Each of the three slides in a bench autosampler needs a side cover, 2,400 a year in all, to screen its 28 mm motor and its Hall board. With y measured forward from the slide's mounting face and z from its foot, the cover is held at two M3 threads at y 22 and 44, z 85; two screw tips stand 0.4 mm out of the same plane at y 49, z 107 and 118, and the housing's side panel is 7 mm outside it. Between the frame's ends at z 3 and 137 a carriage runs past with its rear face at y 60, carrying a magnet that the Hall chip at y 54 must still read, and the motor's lead comes out at y 12 to 25, z 27 to 40.

Nothing loads this cover, so 0.76 mm sheet is enough. It is aluminium 5052, because steel between magnet and Hall chip would draw the field aside. A turret press punches the outline and forms the dimples, and a brake bends one edge.

The two dimples are 1.8 mm deep with 45° sides. They reach in to the threads and keep the rest of the sheet 1.4 mm clear of the screw tips. They also sink the screws: a 2.4 mm head stands only 0.6 mm proud.

The sheet is 132 mm long and ends about 1 mm short of the frame at top and bottom. Its front edge is bent in by 8.8 mm at y 59, 1 mm from the passing carriage. This lip stiffens a thin sheet that is held at one height only, and screens the board's edge. A 13 x 13 mm notch in the rear edge lets the motor's lead out.

The model, in OpenSCAD:

```openscad
// Drive cover. x is the slide's y with its sign reversed (y 22 is x = -22), y is the slide's z.
// Its outside is toward +z; the plane of the threads is z = -1.8.

$fn = 96;
eps = 0.01;

SKIN = 0.76;
DRIVE_L = 140;
DIMPLES = [[-22, 85], [-44, 85]];
DIMPLE_D = 9;
DIMPLE_H = 1.8;
NOTCH = 13;
NOTCH_Z = 27;

function arc(c, r, a0, a1, n = 24) =
    [for (i = [0:n]) let (a = a0 + (a1 - a0) * i / n) c + r * [cos(a), sin(a)]];

// Section of a sheet with a square bend of inner radius t.
module folded(x0, x1, z0, t) {
    c = [x0 + 2 * t, -t];
    polygon(concat(
        [[x1, 0], [x1, t]],
        arc(c, 2 * t, 90, 180),
        [[x0, z0], [x0 + t, z0]],
        arc(c, t, 180, 90)
    ));
}

// Cones with their wide end at z = lift, carried on by eps at the same slope.
module dimples(lift) {
    for (p = DIMPLES)
        translate([p[0], p[1], lift - DIMPLE_H])
            cylinder(h = DIMPLE_H + eps, r1 = DIMPLE_D / 2, r2 = DIMPLE_D / 2 + DIMPLE_H + eps);
}

module cover() {
    difference() {
        union() {
            translate([0, DRIVE_L - 4, 0])
                rotate([90, 0, 0])
                    linear_extrude(DRIVE_L - 8)
                        folded(-59, -12, -8, SKIN);
            dimples(0);
        }
        dimples(SKIN);
        for (p = DIMPLES)
            translate([p[0], p[1], -3])
                cylinder(h = 3, d = 3.4);
        // notch for a motor cable
        translate([-12 - NOTCH, NOTCH_Z, -eps])
            cube([NOTCH + eps, NOTCH, SKIN + 2 * eps]);
    }
}

cover();
```
